- Rear right corner upright of an outdoor cabinet on wheels; 20,000 a year.
- Datum: the post's axis at its lower end; x to the right, y to the rear, z up.
- It stands on a wheel plate at z = 0 and carries a worktop plate at z = 746. Both are welded on.
- Shelf, floor and back panels lie against a plane at x = -30. Their M6 screws enter there at (y, z): shelf (-11, 556.5), (5, 530.5); floor (-11, 35.5), (5, 14.5); panels y = 3.5, z = 112.5, 327.5, 457 and 672.
- A folding table swings past a plane at y = -20. Its M6 pivot screw enters there at x = 17, z = 715.5.
- No hand or tool reaches behind these planes.
- The worktop's edges are at x = 45 and y = 35; stay within them.
- Loads: 400 N downward, and 20 Nm of bending at the shelf or floor.
- Rain, all year.

The post needs two flat faces at right angles, and threads that can be set from outside. A rectangular tube of 60 x 40 mm puts its faces on both planes and stays inside the worktop's edges.

Strength is not the issue. About its weaker axis the tube has 3,200 mm³, so 20 Nm gives 6 MPa. The 1.2 mm wall is there for the threads: each of the nine holes is 9.1 mm, countersunk to 10 mm for a flush M6 rivet nut. The countersink is 0.45 mm deep and leaves 0.75 mm of wall under the nut's head. With the heads flush, shelf, floor and panels clamp flat on the tube.

S235 tube is sawn to 746 mm and drilled in a jig, which keeps the hole pattern true from post to post. Powder coating follows once the end plates are welded on, so the welds are covered too. The nuts go in last, with clean threads.

The model, in CadQuery:

```python
"""Rear right post."""

import cadquery as cq

STOUT = 1.2
PLATE = 2.5
TUBE_R = 2
NUT_HOLE = 9.1
NUT_HEAD = 10
TOP_H = 60
TOP_Z = 915
RIM_Z = TOP_Z - TOP_H
POST_A, POST_B, POST_X, POST_Y = 60, 40, 380, 265
CASTOR_H = 104
POST_Z = CASTOR_H + PLATE
POST_L = RIM_Z - PLATE - POST_Z
SHELF_Z = 673
SHELF_H = 45
BASE_Z = 152
BASE_H = 40
SHELF_SCREWS, BASE_SCREWS = ([(254, -10), (270, 9 - h)] for h in (SHELF_H, BASE_H))  # y, and z from the top: two at each post make a stiff corner
PANEL_Z = 154
PANEL_TOP = 842
PANEL_SCREW = 13.5
BACK_Y, BACK_H, BACK_SCREWS = 282, 343.5, (65, 280)
BACK_Z = (PANEL_Z, PANEL_TOP - BACK_H)
PIVOT_X, PIVOT_Z = 397, 822  # the folding table's pivot screw


def tube(a, b, wall, length):
    outer = cq.Workplane("XY").rect(a, b).extrude(length).edges("|Z").fillet(TUBE_R)
    inner = (
        cq.Workplane("XY")
        .rect(a - 2 * wall, b - 2 * wall)
        .extrude(length)
        .edges("|Z")
        .fillet(TUBE_R - wall)
    )
    return outer.cut(inner)


# z and y of the rivet nuts in the inner side: shelf, base and back
inner_nuts = [
    (top + z - POST_Z, y - POST_Y)
    for top, pair in ((SHELF_Z, SHELF_SCREWS), (BASE_Z, BASE_SCREWS))
    for y, z in pair
]
inner_nuts += [
    (z0 + z - POST_Z, BACK_Y - PANEL_SCREW - POST_Y) for z0 in BACK_Z for z in BACK_SCREWS
]

result = (
    tube(POST_A, POST_B, STOUT, POST_L)
    .copyWorkplane(cq.Workplane("ZY", origin=(-POST_A / 2, 0, 0)))
    .pushPoints(inner_nuts)
    .cskHole(NUT_HOLE, NUT_HEAD, 90, depth=STOUT)
    # long table
    .copyWorkplane(cq.Workplane("XZ", origin=(0, -POST_B / 2, 0)))
    .pushPoints([(PIVOT_X - POST_X, PIVOT_Z - POST_Z)])
    .cskHole(NUT_HOLE, NUT_HEAD, 90, depth=STOUT)
)
```
